- Closes the gap between a motor's flat side and the metal cowl that hides its leads, against dust and splashes.
- Heights count from the cowl's foot, where both pieces stand on a gasket.
- Gap: 2.5 mm at the foot, widening to 3 mm at 45 mm. The motor's side is flat over a width of 22.6 mm.
- The cowl's wall has a slot 11 mm wide, open at the foot, with a round end centred at 37 mm. Its edges are hard metal.
- Leads cross the gap from two bushes that end flush with the motor's side: a bundle 5.2 mm wide from a 7 mm bore at 37 mm, and one 2.2 mm wide from a 3 mm bore at 16 mm. Their plugs are already on when the cowl, with the seal glued to it, goes over them from the side.
- 2,500 a year.

The gap tapers, so the seal has to be soft enough to take up the difference. Closed-cell foam 4 mm thick is squeezed 38% at the foot and 25% at the top. It needs only a steel-rule die.

The piece is 22 x 45 mm, inside the motor's flat, with 2 mm corner radii.

Leads with plugs on can't be threaded through a hole, so a slot runs up from the foot to a round end centred at 37 mm. It is 7 mm wide, like the bore of the larger bush, and leaves the 5.2 mm bundle 0.9 mm on each side. That is 4 mm narrower than the cowl's slot, so 2 mm of foam stands over each metal edge and keeps the leads off it.

Each leg is 7.5 mm wide, of which 5.5 mm bears on the cowl. Only 2.5 mm bears above the cowl's slot, the narrowest part of the seal.

CAD program (CadQuery, mm):

```python
"""Cowl seal, lying flat: y is the height from the cowl's foot, z the thickness."""

import cadquery as cq

FRONT_L, FRAME_L, BRAKE_HOUSING_L = 17.5, 44, 17
REAR_L = 26
FLANGE_Z = 152
FRAME_Z = FLANGE_Z - FRONT_L - FRAME_L
BRAKE_HOUSING_Z = FRAME_Z - BRAKE_HOUSING_L
MOTOR_Z = BRAKE_HOUSING_Z - REAR_L
PHASE_EXIT_Z = 84.5
PHASE_EXIT_D = 7.8
BUSH_WALL = 0.5
BUSH_PRESS = 0.2
COWL_SEAL_T, COWL_SEAL_W, COWL_SEAL_H = 4, 22, 45  # squeezed 38% at the foot, 25% at the top
COWL_SLOT_TOP, SEAL_SLOT_W = PHASE_EXIT_Z - MOTOR_Z, PHASE_EXIT_D + BUSH_PRESS - 2 * BUSH_WALL

slot = (
    cq.Workplane("XY")
    .slot2D(2 * COWL_SLOT_TOP + SEAL_SLOT_W, SEAL_SLOT_W, 90)
    .extrude(COWL_SEAL_T)
)

seal = (
    cq.Workplane("XY")
    .box(COWL_SEAL_W, COWL_SEAL_H, COWL_SEAL_T, centered=(True, False, False))
    .edges("|Z")
    .fillet(2)
    .cut(slot)
)

result = seal
```
